At the ends of a manipulator's hand-pushed swings, rubber-like buffers take the blow. This part holds them on the face of a steel floor plate.

- Each buffer is 25 mm across and 20 mm long, with an M6 x 8 stud. Its axis lies 13.5 mm from the floor plate and parallel to it.
- A brake disc turns 27 mm from the floor plate. Nothing may touch it.
- In one of the five places a buffer sits on each of two opposite sides, and their outer ends must be 60 mm apart.
- A hard shove presses one buffer with about 11 kN along its axis.
- The place is indoors and dry, and the part is never removed.
- 60 are needed a year.

The lug is a block sawn from S355 bar, 25 x 20 x 25 mm, bevelled at its foot and welded to the floor plate, since it never comes off. Two 20 mm buffers with their ends 60 mm apart leave 20 mm for the block, so that is its thickness.

It stands 25 mm high, which backs nearly the whole buffer and leaves 2 mm to the disc. One M6 hole runs right through at 13.5 mm. It takes a stud from either side, and two 8 mm studs meet with 4 mm to spare, so one piece suits all five places.

A square foot would leave no room for the weld. A buffer's rim passes 1 mm from the floor plate, so a 5 mm fillet along its side would reach 4 mm too high and keep the buffer off its seat; with two buffers, both long sides would be barred. So both 25 mm edges of the foot have a 6 mm x 45° bevel, which is filled with weld and ground flush.

The shove bends the block at these two welds: 11 kN x 13.5 mm / (25 x (20³ - 8³) / (6 x 20)) = 95 MPa, well inside S355.

The model, in OpenSCAD:

```openscad
// Buffer lug.

$fn = 96;

DISC_GAP = 27;
BUFFER_LUG = [25, 20, 25];
WELD_BEVEL = 6;  // filled with weld and ground flush, as the buffers lie over it
HOLE_D = 6;
eps = 0.01;

length = BUFFER_LUG[0];
thick = BUFFER_LUG[1];
height = BUFFER_LUG[2];

module lug() {
    difference() {
        rotate([90, 0, 90])
            linear_extrude(length, center = true)
                polygon([
                    [-thick / 2 + WELD_BEVEL, 0],
                    [thick / 2 - WELD_BEVEL, 0],
                    [thick / 2, WELD_BEVEL],
                    [thick / 2, height],
                    [-thick / 2, height],
                    [-thick / 2, WELD_BEVEL]
                ]);

        translate([0, 0, DISC_GAP / 2])
            rotate([90, 0, 0])
                cylinder(d = HOLE_D, h = thick + 2 * eps, center = true);
    }
}

lug();
```
